The skirt is the lower front cover of a restaurant robot and takes the first knock from chairs and shoes. Measure from the floor midway between the drive wheels, x to the right and y to the rear. Below it, a rim ends at z = 42.4; four of its tongues, near x ±36, y -207 and x ±203, y -87, reach up behind the skirt to z = 50.4, with about 0.9 mm of play at its lower edge. Above it, a grey band's lower edge rises from about z = 119 at the nose to 135 at the sides. The rear cover begins at y = -29.4. A round light of 70.4 mm radius, centred at y -30, z 170, cuts into each side. Front castors swivel about x ±127, y -165, with 50 × 22 mm wheels and 18 mm trail. Each rides on an arm that can tilt it up by 3.7° about y -80, z 46. Brackets offer 4.5 mm holes at x ±42, z 102 on the plane y = -218.5, and at x ±194, z 104 on y = -146. No fixing may show. Build rate: 3,000 a year.

Castor room shapes this cover. At the skirt's lower edge, z = 43, a swivelling wheel reaches about 221 mm from the body's centre at y = -30, and 226 mm with its arm tilted up, while a plain curved skin would have its inside at about 206. So the skirt bulges by up to 36 mm over each castor and fades back to the plain shape by z = 126.

It is moulded in white ABS, 3 mm thick, and ends at the body's widest line, so the mould opens straight forward. The surfaces lean by 3% for draft.

Four cored bosses reach back to the brackets and take thread-forming screws from behind, two near the nose and two at the front of the long sides. The latter join the wall about 130 mm ahead of the rear edges, so plain sides would flap: the rim's tongues stop them inward, but nothing holds them outward, and a flat strip of ABS 130 mm long, 70 mm high and 3 mm thick, held rigidly at its front, bends about 20 mm under 10 N. Each side therefore has a level rib inside, 14 mm deep, at z = 90 from x = ±70 at the front, on below the boss, to the rear edge. It cuts that to about 2 mm, or 5 mm if the boss gives like a hinge; a rib that began at the boss would leave the thin wall ahead of it to bend. The rib is 1.8 mm thick at the wall, to keep sink marks faint, and 1 mm at its tip. Along the sides this taper gives it only about 0.5° of draft near the boss and 0.05° at the rear edge, so its slot in the mould is polished lengthwise. It passes more than 5 mm above the castor arms, whose front edges tilt up to z = 83.5. Seams to the rim, the band and the light are 0.6 mm, and to the rear cover 1.2 mm. The gate lies in the middle of the lower edge.

The part in CadQuery (millimetres):

```python
"""Skirt."""

import math
import cadquery as cq

Y, Z = cq.Vector(0, 1, 0), cq.Vector(0, 0, 1)
SIDES = (1, -1)
WALL = 3  # large covers
GAP = 0.6  # seams
LEAN = 0.03  # draft on both sides of the widest line
MID = -30  # widest line of the base, where its front and rear covers part
SEAM = -112  # widest line of the body from z = 470 to 1085, far above this cover
FRONT = [(-20, 172, -196, MID, 2.5), (18, 203, -209, MID, 2.5), (43, 216, -215, MID, 2.5), (107, 235, -236, MID, 2.4), (170, 239, -248, MID, 2.4),
         (270, 216, -247, -42, 2.5), (372, 172, -242, -86, 2.7), (470, 164, -238, SEAM, 2.5), (760, 147, -217, SEAM, 2.4), (1010, 127, -200, SEAM, 2.25),
         (1085, 120, -194, SEAM, 2.2), (1130, 114, -183, -105, 2.2), (1172, 105, -142, -88, 2.2)]
SHOULDER = [(235, 238, -248, MID, 2.4), (256, 233, -247, MID, 2.4), (271, 218, -246, MID, 2.6), (287, 200, -245, -34, 2.8), (318, 183, -244, -52, 2.8)]
FLANK = sorted(FRONT[:5] + SHOULDER + FRONT[6:])  # toward the sides the body steps in over a shoulder, above this cover
FOOT, FOOT_BLEND = (43, 22, 32, 36), (1.4, 1.8)  # bulge over a front castor: bearing from the front, angles before and past it, rise; its inner blend is the crisper
FOOT_Z, FOOT_H = 30, 96
RIM_TOP = 43
BAND_END = -33
BAND_EDGE = [(-270, 107), (-198, 133.2), (BAND_END, 135)]  # lower edge of the grey band from the side: y, z
RING_Z = 170
RING_R = 71
SENSOR_Y = -216
SENSOR_T = 2.5
RIB_Z, RIB_DEEP, RIB_T = 90, 14, (2, 1)  # stiffens the sides; its thickness tapers from the outer face to its tip, and is 1.8 at the wall's inside
RIB_TURN = (16, 92)  # from beside the sensor bracket to just past the rear edge, which trims it


def both(points):
    """Each point and its mirror image across the middle."""
    return [(side * p[0], *p[1:]) for p in points for side in SIDES]


SKIRT_BOSSES = both([(42, 102)])
SKIRT_ENDS = both([(194, 104)])
ENDS_Y = -146


def curve(rows, key):
    """The row at key, on a smooth curve through the rows that never overshoots them."""
    k = min(max(sum(r[0] <= key for r in rows) - 1, 0), len(rows) - 2)

    def rate(i, j):
        i = min(max(i, 0), len(rows) - 2)
        return (rows[i + 1][j] - rows[i][j]) / (rows[i + 1][0] - rows[i][0])

    def slope(i, j):
        p, q = rate(i - 1, j), rate(i, j)
        return 2 * p * q / (p + q) if p * q > 0 else 0

    a, b = rows[k], rows[k + 1]
    h = b[0] - a[0]
    t = (key - a[0]) / h
    return [(1 + 2 * t) * (1 - t) ** 2 * a[j] + t * t * (3 - 2 * t) * b[j] + h * t * (1 - t) * ((1 - t) * slope(k, j) - t * slope(k + 1, j)) for j in range(1, len(a))]


def steps(first, last, count):
    return [first + (last - first) * k / count for k in range(count + 1)]


def oval(half, depth, full, turn, lean=0.0):
    """A point of a superellipse about its centre, turn degrees from the front (-y) toward +x."""
    s, c = math.sin(math.radians(turn)), math.cos(math.radians(turn))
    r = (abs(s) ** full + abs(c) ** full) ** (-1 / full)
    return (half - lean * depth * r * c) * r * s, -depth * r * c


def ease(t):
    t = min(max(t, 0), 1)
    return t * t * (3 - 2 * t)


def pushed(x, y, rise):
    return x * (1 + rise / math.hypot(x, y)), y * (1 + rise / math.hypot(x, y))


def with_feet(x, y, z):
    bearing, (at, before, past, rise), (inner, outer) = math.degrees(math.atan2(abs(x), -y)), FOOT, FOOT_BLEND
    share = max(1 - ((bearing - at) / (before if bearing < at else past)) ** 2 - (max(z - FOOT_Z, 0) / FOOT_H) ** 2.6, 0)
    return pushed(x, y, rise * share ** (inner + (outer - inner) * ease((bearing - at) / 36 + 0.5)))


def front_face(z, turn):
    share = ease((abs(turn) - 28) / 44)
    half, nose, mid, full = (a + (b - a) * share for a, b in zip(curve(FRONT, z), curve(FLANK, z)))
    x, y = with_feet(*oval(half, mid - nose, full, turn, LEAN), z)
    return cq.Vector(x, mid + y, z)


def skin(face, levels, turns, inset=0.0):
    """The solid behind a face, lofted through sections that lie inset from it. Each section is closed by a chord."""
    wires = []
    for s in levels:
        ring = []
        for t in turns:
            normal = (face(s, t + 0.2) - face(s, t - 0.2)).cross(face(s + 0.1, t) - face(s - 0.1, t)).normalized() if inset else Z
            ring.append(face(s, t) - normal * inset)
        if s in (levels[0], levels[-1]):
            ring = [cq.Vector(p.x, p.y, face(s, 0).z + (inset if s == levels[0] else -inset)) for p in ring]
        edge = cq.Edge.makeSpline(ring, parameters=list(range(len(turns))))
        wires.append(cq.Wire.assembleEdges([edge, cq.Edge.makeLine(ring[-1], ring[0])]))
    return cq.Workplane(obj=cq.Solid.makeLoft(wires))


def skirt_skin(inset):
    return skin(front_face, steps(14, 164, 15), steps(-104, 104, 44), inset)


def peg(at, way, d, length, draft):
    return cq.Solid.makeCone(d / 2, d / 2 + length * math.tan(math.radians(draft)), length, cq.Vector(*at), way)


def bosses(points, way, length, screw=4.2):
    """Cored bosses for thread-forming screws, from their free ends toward the wall."""
    return [peg(p, way, 1.8 * screw, length, 0.6).cut(peg(p, way, round(0.78 * screw, 1), length, -0.55)) for p in points]


def under_band(drop, floor):
    """What lies under the band's lower edge, run right through the robot."""
    nose, knee, low = [(y, z - drop) for y, z in BAND_EDGE]
    return (
        cq.Workplane("YZ")
        .polyline([nose, (nose[0], floor), (MID - GAP, floor), (MID - GAP, low[1]), knee])
        .close()
        .extrude(320, both=True)
        .edges(cq.selectors.NearestToPointSelector((0, *knee)))
        .fillet(120)
    )


def side_rib(side):
    """A level rib inside the wall. It rises gently out of the wall at its front, and thins toward its tip, so that it leaves the core."""
    sections, (root, tip) = [], RIB_T
    for turn in steps(*RIB_TURN, 38):
        p, reach = front_face(RIB_Z, side * turn), 2 + (WALL + RIB_DEEP - 2) * ease((turn - RIB_TURN[0]) / 8)
        x, y = pushed(p.x, p.y - MID, -reach)
        q = cq.Vector(x, MID + y, RIB_Z)
        sections.append([p + Z * (root / 2), q + Z * (tip / 2), q - Z * (tip / 2), p - Z * (root / 2)])
    return cq.Solid.makeLoft([cq.Wire.makePolygon(section, close=True) for section in sections])


room = skirt_skin(WALL)
for boss in bosses([(x, SENSOR_Y - SENSOR_T, z) for x, z in SKIRT_BOSSES], Y * -1, 24):
    room = room.cut(cq.Workplane(obj=boss))
for boss in bosses([(x, ENDS_Y, z) for x, z in SKIRT_ENDS], Y * -1, 28):
    room = room.cut(cq.Workplane(obj=boss))
for side in SIDES:
    room = room.cut(cq.Workplane(obj=side_rib(side)))

side_opening = cq.Workplane("YZ", origin=(0, MID, RING_Z)).circle(RING_R).extrude(320, both=True)

result = skirt_skin(0).intersect(under_band(GAP, RIM_TOP)).cut(side_opening).cut(room)
```
